A gas hose of 8 mm bore has to be pushed onto a vacuum oven and stay there. The nozzle for it screws into a valve with a parallel G1/4 thread, usable for 9 mm, and seals on a copper ring of 14 x 18 mm, 1.5 mm thick. Take the ring's outer face as datum: a sheet cover, fitted later, has its outer face 23.5 mm further out and a 24 mm hole round the nozzle's axis. The hose must sit wholly outside the cover. Air or inert gas flows in, and the joint must also hold a vacuum.

Hexagon bar of 304 stainless, 19 mm across flats, gives spanner grip and sealing shoulder in one. The flats cover the 18 mm copper ring, and the corners, 21.9 mm across, still pass the 24 mm hole. Turning makes everything else.

The hexagon is 25 mm long, so it ends 1.5 mm outside the cover and the hose has its whole seat in the open. Three crests of 9.4 mm stretch the 8 mm hose by about a sixth. Each slopes gently toward the tip and steeply behind, so the hose goes on more easily than it comes off. The tip is 7.6 mm, to start it. A 5 mm bore runs right through and leaves about 3 mm of wall under the thread.

The part in build123d (millimetres):

```python
"""Gas barb."""

from build123d import *

ROOM_D = 495
ROOM_T = 5
RIM_Y = 48
END_Y = RIM_Y + ROOM_D + ROOM_T  # outside of the back plate
G14 = (13.16, 1.337)
G12 = (20.96, 1.814)
NIPPLE_L = 48
PUMP_PORT, PURGE_PORT = (G12, 11, 14, 60), (G14, 9, 7, 44)  # thread, its length, bore, the valve's length
PORT_END, SEAL_T = 690, 1.5
BARB_HEX = 19
CUT = Mode.SUBTRACT


def turned(*points):
    """The solid inside an outline of (diameter, z) points that begins and ends on the axis."""
    with BuildPart() as part:
        with BuildSketch(Plane.XZ):
            Polygon((0, points[0][1]), *[(d / 2, z) for d, z in points], *([(0, points[-1][1])] if points[-1][0] else []), align=None)
        revolve(axis=Axis.Z)
    return part.part


def thread(d, pitch, tip, shoulder):
    """Outline of a male thread from its chamfered tip, through its relief, to the shoulder."""
    way, root, relief = (1 if shoulder > tip else -1), d - 1.5 * pitch, max(1.5, round(3 * pitch) / 2)
    return [(root, tip), (d, tip + way * 0.75 * pitch), (d, shoulder - way * relief), (root, shoulder - way * relief), (root, shoulder)]


def hexagon(flats, h, bore=0):
    with BuildPart() as part:
        with BuildSketch():
            RegularPolygon(flats / 2, 6, major_radius=False)
            if bore:
                Circle(bore / 2, mode=CUT)
        extrude(amount=h)
    return part.part


FLANGE_L, BARB_L = (PORT_END - END_Y - NIPPLE_L - port[3] - 2 * SEAL_T for port in (PUMP_PORT, PURGE_PORT))
BARB_BORE, BARB_HEX_L = 5, 25

(d, pitch), length, _, _ = PURGE_PORT
crests = [p for k in (2, 1, 0) for p in ((8, BARB_L - 6 * k - 6), (9.4, BARB_L - 6 * k - 5))]
with BuildPart() as barb:
    add(hexagon(BARB_HEX, BARB_HEX_L))
    add(turned(*thread(d, pitch, -SEAL_T - length, 0), (8, 0), *crests, (7.6, BARB_L)))
    Hole(BARB_BORE / 2)

result = barb.part
```
